This arm carries one motor of a small quadcopter and folds clockwise by 120°; 400,000 a year. From the hinge axis, with heights above the floor: it turns on a 3.2 mm post, whose two halves narrow to 3.1 mm where they meet at 16.6 mm, between a 5 mm collar at 13.5 mm and a roof at 20.9 mm, inside a bore of 4.8 mm radius with a 45° ramp 163° from the open arm, away from the fold, and a 0.2 mm hollow for the folded position. The body's edges stop the open and the folded arm by the beam's flanks, 3.0 mm from the hinge axis. The motor's axis is 15.2 mm out; its can is 6.0 mm across and ends at 23.0 mm under a 2.2 mm boss, and the propeller's hub starts at 24.7 mm. A cap closes it from below at 14.0 mm, with three loops at 0° and ±90° whose 1.8 mm openings end at 17.75 mm; two 0.5 mm leads run to the hinge, and the open arm must hold well above 0.8 mN·m.

Hinge, spring, beam and motor mount can all be one ABS moulding, because both bores lie along the draw of a two-plate mould.

The barrel is a thin cup round a sleeve that runs on the post with 0.15 mm of play. Part of the cup's wall, 0.95 mm thick and 7.7 mm high, is cut free as a curved finger with a tooth at 5.2 mm radius. The bore pushes it in by 0.4 mm, which takes about 3.2 N, reckoned as a straight strip 7.8 mm long. On the 45° ramp that holds the arm with some 15 mN·m, far above 0.8.

The beam is a channel 6 mm wide, open below, so the leads can be laid in.

The motor presses into four narrow lands 5.91 mm apart and stops against a ring 1.2 mm thick, which leaves 0.5 mm under the propeller. Four windows round the can's top let heat out. Three ramped barbs, 0.5 mm proud, take the cap's loops.

The model, in CadQuery:

```python
"""Arm B. Front right and rear left: folds clockwise."""

import math
import cadquery as cq

WALL = 0.9
DRAFT = 1.0
RIB_DRAFT = 0.6
SEAT_BAND = 2.8  # the length of a seat that has no draft
ARM_REACH = 15.2
POST_D, POST_SPLIT_Z, PIVOT_PLAY, SLEEVE_R = 3.2, 16.6, 0.15, 2.62
COLLAR_Z = 13.5
BARREL_R, BARREL_WALL, BARREL_BOTTOM, BARREL_TOP = 4.6, 0.95, 13.05, 20.75
BARREL_ROOF = 1.3
FINGER_ROOT = -55
FINGER_TIP = -174
BARREL_OPEN = -225
TOOTH_ANGLE, TOOTH_TIP, TOOTH_R, TOOTH_TOP = -163, 5.2, 0.25, 16.8
TOOTH_FLANK = 45
TOOTH_BACK = 20
ARM_TURN = 48  # the beam's angle to x: anticlockwise in arm A and, once mirrored, clockwise in arm B
BEAM_W = 6.0
BEAM_TOP = 19.0
BEAM_R = 2.2
POD_SEAM_Z, POD_D = 14.0, 8.1
MOTOR_D = 6.0
MOTOR_TOP = 23.0
LAND_GRIP = 0.09
LAND_ANGLE = 22
RELIEF_R = 3.13
WINDOW_W, WINDOW_Z = 3.0, 20.4
CAGE_RING_D, CAGE_RING_T, CAGE_HOLE_D = 5.2, 1.2, 2.4
LOOP_ANGLES = (0, 90, -90)
BARB_W = 1.5
BARB_OUT = 0.5
BARB_Z = 17.6
BARB_H = 1.6
DUCT_W = 1.6
DUCT_R = 4.6
HUB_TOP = 28.8


def polar(r, angle):
    return r * math.cos(math.radians(angle)), r * math.sin(math.radians(angle))


def pin(d, z0, z1, at=(0, 0), draft=RIB_DRAFT):
    """A round boss or core pin of diameter d at z0, which narrows toward z1."""
    h = abs(z1 - z0)
    cone = cq.Solid.makeCone(d / 2, d / 2 - h * math.tan(math.radians(draft)), h, cq.Vector(*at, z0), cq.Vector(0, 0, z1 - z0))
    return cq.Workplane(obj=cone)


def rib(x0, x1, y0, y1, z0, z1, draft=RIB_DRAFT):
    """A block with that outline at z0, which narrows toward z1."""
    lean = abs(z1 - z0) * math.tan(math.radians(draft))
    return (
        cq.Workplane("XY", origin=((x0 + x1) / 2, (y0 + y1) / 2, z0))
        .rect(x1 - x0, y1 - y0)
        .workplane(offset=z1 - z0)
        .rect(x1 - x0 - 2 * lean, y1 - y0 - 2 * lean)
        .loft(ruled=True)
    )


def sector(r0, r1, a0, a1, z0, z1, draft=RIB_DRAFT):
    """A curved wall between two radii and two angles, which narrows from z0 toward z1."""
    lean = abs(z1 - z0) * math.tan(math.radians(draft))
    rims = []
    for z, e in ((z0, 0), (z1, lean)):
        turn = math.degrees(e / r1) * math.copysign(1, a1 - a0)
        inner, outer = ([polar(r, a) for a in (a0 + turn, (a0 + a1) / 2, a1 - turn)] for r in (r0 + e, r1 - e))
        rims.append(
            cq.Workplane("XY", origin=(0, 0, z))
            .moveTo(*inner[0])
            .threePointArc(inner[1], inner[2])
            .lineTo(*outer[2])
            .threePointArc(outer[1], outer[0])
            .close()
            .val()
        )
    return cq.Workplane(obj=cq.Solid.makeLoft(rims, True))


def at_pod(body, angle):
    """The body, turned about z and moved to the pod's axis."""
    return body.rotate((0, 0, 0), (0, 0, 1), angle).translate((ARM_REACH, 0, 0))


def barbs():
    """The ramps on the pod over which the foot cap's loops snap."""
    r = POD_D / 2
    ramp = (
        cq.Workplane("XZ")
        .polyline([(r - 0.4, BARB_Z), (r - 0.4, BARB_Z - BARB_H), (r - 0.15, BARB_Z - BARB_H), (r + BARB_OUT, BARB_Z - 0.4), (r + BARB_OUT, BARB_Z)])
        .close()
        .extrude(BARB_W / 2, both=True)
    )
    return [at_pod(ramp, angle) for angle in LOOP_ANGLES]


def cage_windows():
    window = rib(CAGE_RING_D / 2, POD_D, -WINDOW_W / 2, WINDOW_W / 2, WINDOW_Z, HUB_TOP, -RIB_DRAFT)
    return [at_pod(window, angle) for angle in range(45, 360, 90)]


def beam(by=0.0):
    """The arm's upper half, which is open below."""
    bottom, top = POD_SEAM_Z - 2 * by, BEAM_TOP - by
    half = BEAM_W / 2 - by
    half_top = half - (top - bottom) * math.tan(math.radians(RIB_DRAFT))
    return (
        cq.Workplane("YZ")
        .polyline([(-half, bottom), (half, bottom), (half_top, top), (-half_top, top)])
        .close()
        .extrude(ARM_REACH)
        .edges("|X and >Z")
        .fillet(BEAM_R - by)
    )


def barrel_opening():
    """The gap in the barrel's wall that frees the finger's tip."""
    return sector(SLEEVE_R + 0.04, BARREL_R + 1, FINGER_TIP, BARREL_OPEN, BARREL_BOTTOM - 0.2, BARREL_TOP + 0.2)


def tooth():
    """A steep flank holds the open arm on its stop; the back is shallow, so that it unfolds freely; the lower end is a lead-in."""
    flank, back = (math.tan(math.radians(angle)) for angle in (TOOTH_FLANK, TOOTH_BACK))
    points = [(TOOTH_TIP, 0), (TOOTH_TIP - 0.8 * flank, 0.8), (TOOTH_TIP - 0.9, -1.2), (TOOTH_TIP - 1.2 * back, -1.2)]
    outline = cq.Wire.makePolygon([cq.Vector(x, y, 0) for x, y in points], close=True)
    outline = outline.fillet2D(TOOTH_R, [max(outline.Vertices(), key=lambda v: v.X)])
    rims = [outline.moved(cq.Location(cq.Vector(-inward, 0, z))) for inward, z in ((0.5, BARREL_BOTTOM + 0.05), (0, POD_SEAM_Z), (0.05, TOOTH_TOP))]
    return cq.Workplane(obj=cq.Solid.makeLoft(rims, True)).rotate((0, 0, 0), (0, 0, 1), TOOTH_ANGLE)


def arm():
    """Barrel, beam and motor cage, along +x from the hinge."""
    pod, roof, cup = (ARM_REACH, 0), BARREL_TOP - BARREL_ROOF, BARREL_R - BARREL_WALL
    piece = (
        pin(2 * BARREL_R, POD_SEAM_Z, BARREL_TOP)
        .union(pin(2 * BARREL_R, POD_SEAM_Z, BARREL_BOTTOM))
        .union(beam())
        .union(pin(POD_D + 0.04, POD_SEAM_Z, MOTOR_TOP + CAGE_RING_T, pod))
    )
    # the barrel is a cup round a sleeve; the leads pass from the beam's channel under its rim
    piece = (
        piece.cut(pin(2 * cup, BARREL_BOTTOM, roof))
        .cut(beam(WALL).cut(pin(POD_D + 0.15, BEAM_TOP, BARREL_BOTTOM - 1, pod, DRAFT)))
        .cut(rib(ARM_REACH - DUCT_R, ARM_REACH, -DUCT_W / 2, DUCT_W / 2, POD_SEAM_Z - 1, POD_SEAM_Z + 2.4))
        .union(pin(2 * SLEEVE_R, roof + 0.2, COLLAR_Z + 0.05))
    )
    # the bore narrows to its middle as the two halves of the post do, so the play is even
    r = (POST_D + PIVOT_PLAY) / 2
    bore = (
        cq.Workplane("XZ")
        .polyline([(0, COLLAR_Z), (r + 0.25, COLLAR_Z), (r, COLLAR_Z + 0.25), (r - 0.04, POST_SPLIT_Z), (r, BARREL_TOP - 0.3), (r + 0.3, BARREL_TOP), (0, BARREL_TOP)])
        .close()
        .revolve(360, (0, 0, 0), (0, 1, 0))
    )
    piece = piece.cut(bore)
    # the detent: a curved finger, cut free of the barrel's roof, with a tooth near its tip
    piece = (
        piece.cut(sector(SLEEVE_R + 0.02, cup - 0.075, FINGER_ROOT, FINGER_TIP - 5, roof - 0.2, BARREL_TOP + 0.2, DRAFT))
        .union(tooth())
        .cut(barrel_opening())
    )
    # the cage: a seat with a lead-in that grips the motor on four lands, four windows, and a ring on the posts between them
    seat = (MOTOR_D - LAND_GRIP) / 2
    outline = [(0, POD_SEAM_Z), (seat + 0.28, POD_SEAM_Z), (seat + 0.08, POD_SEAM_Z + 0.3), (seat, MOTOR_TOP - SEAT_BAND), (seat, MOTOR_TOP),
               (CAGE_HOLE_D / 2, MOTOR_TOP), (CAGE_HOLE_D / 2, HUB_TOP), (0, HUB_TOP)]
    piece = piece.cut(cq.Workplane("XZ", origin=(ARM_REACH, 0, 0)).polyline(outline).close().revolve(360, (0, 0, 0), (0, 1, 0)))
    relief = sector(seat - 0.3, RELIEF_R, LAND_ANGLE / 2, 90 - LAND_ANGLE / 2, POD_SEAM_Z, MOTOR_TOP)
    for angle in range(0, 360, 90):
        piece = piece.cut(at_pod(relief, angle))
    for window in cage_windows():
        piece = piece.cut(window)
    for barb in barbs():
        piece = piece.union(barb)
    return piece


def make_arm_a():
    """Front left and rear right: folds anticlockwise."""
    return arm().rotate((0, 0, 0), (0, 0, 1), ARM_TURN)


result = make_arm_a().mirror("XZ")
```
